This cover closes the right gear case of an underwater crawler and carries its drive. Datum: wheel axis; x ahead, y up, z outward from the case's flange.

- Case opening: the outline round circles of radius 43 at (0, 0), 23 at (28, -6), 23 at (36.1, 40.1) and 23 at (-53.8, 4.7). The flange is 12 wide and holds the O-ring.
- Its M3 threads: (57.8, 61.8), (25.1, 68.8), (-24.3, 49.3), (-75.5, 26.4), (-84, -0.6), (-45.4, -33.9), (-21.4, -45.9), (23.8, -44.8), (58.6, -8.7), (66.5, 35.3).
- Shaft bearing 25 x 37 x 7, from z = 3, its outer ring set with retaining compound.
- Outside, a tubular housing: bore 72, plain flange 94 across at z = 12, six M3 threads on a 79 circle, the first ahead.
- Inside, a pinion bush, 14 across and 8 deep, at (-53.8, 4.7).
- Motor mount: two 5.94 pilots, 1.5 long, with M3 screws, at (-39.9, -20.6) and (-35.8, 27.2).
- Fresh water at 5 bar outside, dry inside.
- 150 a year.

One piece has to hold bearing, bush, housing and motor in line, so I mill it from 6061 plate in two set-ups, which needs no tooling.

The plate is 10 mm thick. Taken as a strip across the opening's 106 mm height, it sees 0.5 x 106² / 8 / (10² / 6) = 42 MPa; the shaft hole raises that locally, still well within 6061-T6.

A round land rises to z = 12 for the housing, and a 71.94 mm spigot 2 mm higher centres it. The bearing seat, 37.02 mm, opens outward; the 33 mm hole behind it leaves a shoulder.

The six housing screws are countersunk from inside. They lie within the housing's O-ring groove, 87.3 mm in mean diameter, so their holes stay dry. Bush seat, pilots and mount threads are blind: 1.7 mm of metal stays behind the bush. The ten flange screws pass outside the case's O-ring. The outer rim has a 1 mm chamfer.

The model, in CadQuery:

```python
"""Side cover right."""

import math
import cadquery as cq

PITCH = {2: 0.4, 2.5: 0.45, 3: 0.5, 4: 0.7, 5: 0.8, 6: 1}
CLEAR = {1.6: 1.8, 2: 2.2, 2.5: 2.7, 3: 3.4, 4: 4.5, 5: 5.5, 6: 6.6}
GROOVE = {2: (2.7, 1.55), 1.5: (2.05, 1.15)}  # width and depth for an O-ring cord
M3_DEEP = 7
MODULE = 1.5
PINION_TEETH = 24
GEAR_TEETH = 48
CENTRES = MODULE * (PINION_TEETH + GEAR_TEETH) / 2
MOTOR_ANGLE = {1: 175, -1: 48}  # right motor behind the axle, left motor ahead of it
MOTOR_AT = {s: (CENTRES * math.cos(math.radians(a)), CENTRES * math.sin(math.radians(a))) for s, a in MOTOR_ANGLE.items()}
TUNNEL_R = 23
LOBES = [(*MOTOR_AT[-1], TUNNEL_R), (*MOTOR_AT[1], TUNNEL_R), (0, 0, 43), (28, -6, TUNNEL_R)]
CASE_X = 74
FLANGE = 12
CASE_BOLTS = 7.7
COVER_T, LAND_T, LAND_D, SPIGOT_T = 10, 12, 94.6, 14
MOUNT_LEGS = [(-16, 24), (-16, -24)]
LEG_PILOT = 6
PILOT_DEEP = 1.7
BEARING_X = 77
CAN_ID = 72
CAN_BOLTS = 39.5
CAN_SEAL = 87.3
SPIGOT_D, SHAFT_HOLE, BEARING_SEAT, BUSH_SEAT = CAN_ID - 0.06, 33, 37.02, (14, 8.3)  # a 6805 bearing, and the pinion's bush


def turned_by(point, angle, centre=(0, 0)):
    c, s = math.cos(math.radians(angle)), math.sin(math.radians(angle))
    return (centre[0] + point[0] * c - point[1] * s, centre[1] + point[0] * s + point[1] * c)


def belt(circles, grow=0):
    """The outline round circles (x, y, radius), which are listed anticlockwise."""
    rounds = [(x, y, r + grow) for x, y, r in circles]
    normals = [
        math.atan2(v - y, u - x) - math.acos((r - q) / math.hypot(u - x, v - y))
        for (x, y, r), (u, v, q) in zip(rounds, rounds[1:] + rounds[:1])
    ]

    def on(k, t):
        x, y, r = rounds[k % len(rounds)]
        return (x + r * math.cos(t), y + r * math.sin(t))

    path = cq.Workplane("XY").moveTo(*on(0, normals[-1]))
    for k, t in enumerate(normals):
        s = normals[k - 1]
        path = path.threePointArc(on(k, s + (t - s) % math.tau / 2), on(k, t)).lineTo(*on(k + 1, t))
    return path.close()


def tapped(d, depth):
    """A blind tapped hole from z = 0 up, drilled deeper than its thread."""
    core, deep = round(d - PITCH[d], 2) / 2, depth + 2 * PITCH[d]
    return (
        cq.Workplane("XZ")
        .polyline([(0, 0), (d / 2, 0), (d / 2, depth), (core, depth), (core, deep), (0, deep + 0.364 * core)])
        .close()
        .revolve(360, (0, 0, 0), (0, 1, 0))
    )


def case_screws():
    """Ten screws round a gear case, in the coordinates of its flank."""
    front, rear = MOTOR_AT[-1], MOTOR_AT[1]
    small, large = (TUNNEL_R + CASE_BOLTS, 0), (LOBES[2][2] + CASE_BOLTS, 0)
    spots = [turned_by(small, a, front) for a in (45, 111)] + [turned_by(small, a, rear) for a in (135, 190)]
    roof = turned_by(small, 111, rear)
    spots += [tuple(a + (b - a) * 0.55 for a, b in zip(spots[1], roof))]
    spots += [turned_by(large, a) for a in (-115, -62)] + [turned_by(small, -5, LOBES[3][:2]), turned_by(small, -9, front)]
    spots += [tuple((a + b) / 2 for a, b in zip(turned_by(small, -117, rear), turned_by(large, -117)))]
    return [(round(y, 1), round(z, 1)) for y, z in spots]


cover = belt(LOBES, FLANGE).extrude(COVER_T).faces(">Z").edges().chamfer(1)
cover = cover.union(cq.Workplane("XY").circle(LAND_D / 2).extrude(LAND_T))
cover = cover.union(cq.Workplane("XY").circle(SPIGOT_D / 2).extrude(SPIGOT_T))
cover = cover.faces(">Z").edges().chamfer(0.3)

seat = BEARING_X - CASE_X
cover = cover.cut(cq.Workplane("XY").circle(SHAFT_HOLE / 2).extrude(SPIGOT_T))
cover = cover.cut(cq.Workplane("XY", origin=(0, 0, seat)).circle(BEARING_SEAT / 2).extrude(SPIGOT_T - seat))
cover = cover.faces(">Z").edges(cq.selectors.RadiusNthSelector(0)).chamfer(0.5)

width, deep = GROOVE[2]
cover = cover.cut(
    cq.Workplane("XY", origin=(0, 0, LAND_T))
    .circle((CAN_SEAL + width) / 2)
    .circle((CAN_SEAL - width) / 2)
    .extrude(-deep)
)
cover = cover.cut(cq.Workplane("XY").pushPoints(case_screws()).circle(CLEAR[3] / 2).extrude(COVER_T))

# clearance holes, countersunk for ISO 10642 heads
cover = (
    cover.faces("<Z")
    .workplane(origin=(0, 0, 0))
    .polarArray(CAN_BOLTS, 0, 360, 6)
    .cskHole(CLEAR[3], 2 * 1.12 * 3, 90)
)

legs = [turned_by((CENTRES + x, y), MOTOR_ANGLE[1]) for x, y in MOUNT_LEGS]
cover = cover.cut(cq.Workplane("XY").center(*MOTOR_AT[1]).circle(BUSH_SEAT[0] / 2).extrude(BUSH_SEAT[1]))
cover = cover.cut(cq.Workplane("XY").pushPoints(legs).circle(LEG_PILOT / 2).extrude(PILOT_DEEP))
for x, y in legs:
    cover = cover.cut(tapped(3, M3_DEEP).translate((x, y, 0)))

result = cover
```
